Background: in a model helicopter's main and tail rotor controls, four short links each join a ball to a hinged lever. They pass the control movement and also drag the next piece round with the rotor, so they must not wobble sideways.

Datum: the ball's centre.

- At one end, a 4.8 mm steel ball on a 2.2 mm neck. The link must snap on and off by hand.
- At the other, a nylon tongue 6 mm wide with a 2.02 mm hole, its axis 24 mm from the datum and square to both the link and the ball's stud.
- A 2 mm steel pin, 10 mm long and knurled at one end, passes through the tongue, which turns on it.
- Push and pull: 14 N.
- Side play at the tongue: 0.1 mm at most in total.
- 8,000 a year, used dry and outdoors.

One end must stretch and the other must stay stiff, in a single moulding. I choose plain PA6. The eye's mouth is 4.5 mm and the ball 4.8 mm, so it stretches nearly 7% when it snaps on, which glass-filled nylon would not survive.

The eye is a ring 7.4 mm across and 2.6 mm thick. From it a slim shank, 2.2 mm thick, widens into a fork 10 mm wide. The slot is 6.1 mm for the 6 mm tongue, so the side play is 0.1 mm and the link can drag its neighbour round without rattling. The slot's mouth is chamfered to let the tongue in.

The two cheeks are each just under 2 mm thick. Their holes are reamed to 1.98 mm, so the pin grips in the fork and the tongue turns on it. Drilling both cheeks in one pass keeps the holes in line.

The mould parts on the link's flat middle plane. The eye simply strips off its cores.

CAD program (CadQuery, mm):

```python
"""Fork link."""

import math
import cadquery as cq

DRAFT = 0.6
PIN_HOLE = {2: 1.98, 3: 2.97}
CLOSE_PLAY = 0.05
SWASH_Z = 251
WASHOUT_Z = 275
BALL = 4.8
RING = (7.4, 2.6)
FORK_LENGTH = WASHOUT_Z - SWASH_Z
FORK_WIDTH = 10
TONGUE = 6
SIDE = "XZ"  # the link's side view: x along it, z through its thickness


def outline(plane, *corners):
    """A polygon of (x, y) or (x, y, corner radius), starting at a sharp corner."""
    points, n = [cq.Vector(c[0], c[1]) for c in corners], len(corners)
    wire = cq.Workplane(plane).moveTo(points[0].x, points[0].y)
    for k in range(1, n):
        p = points[k]
        if len(corners[k]) == 2:
            wire = wire.lineTo(p.x, p.y)
            continue
        u, v = (points[k - 1] - p).normalized(), (points[(k + 1) % n] - p).normalized()
        half_angle = u.getAngle(v) / 2
        leg = corners[k][2] / math.tan(half_angle)
        middle = p + (u + v).normalized() * (leg * (1 - math.sin(half_angle)) / math.cos(half_angle))
        start, end = p + u * leg, p + v * leg
        wire = wire.lineTo(start.x, start.y).threePointArc((middle.x, middle.y), (end.x, end.y))
    return wire.close()


gap, root, tip, side = TONGUE / 2 + CLOSE_PLAY, FORK_LENGTH - 4.2, FORK_LENGTH + 2.4, FORK_WIDTH / 2
half = [(3, 1.6), (root - 7, 2.3, 4), (root - 2, side, 3), (tip, side), (tip, gap + 0.3), (tip - 0.3, gap), (root, gap, 0.4)]

profile = outline(
    SIDE, (0, -1.1), (6, -1.1), (root - 3, -2.2), (tip, -2.2, 2), (tip, 2.2, 2), (root - 3, 2.2), (6, 1.1), (0, 1.1)
).extrude(FORK_WIDTH, both=True)

# drafted both ways from the parting line, then trimmed to the side view
link = (
    outline("XY", *((x, -y, *r) for x, y, *r in half), *half[::-1])
    .extrude(3, taper=DRAFT)
    .mirror("XY", union=True)
    .intersect(profile)
)

# the ring that snaps over a ball
link = (
    link.union(cq.Workplane("XY").cylinder(RING[1], RING[0] / 2))
    .cut(cq.Workplane("XY").sphere(BALL / 2 + 0.03))
    .cut(cq.Workplane("XY").cylinder(2 * RING[1], BALL / 2 - 0.15))
)

# pin hole through both tines
pin = (
    cq.Workplane("XZ", origin=(FORK_LENGTH, 0, 0))
    .circle(PIN_HOLE[2] / 2)
    .extrude(FORK_WIDTH, both=True)
)

result = link.cut(pin)
```
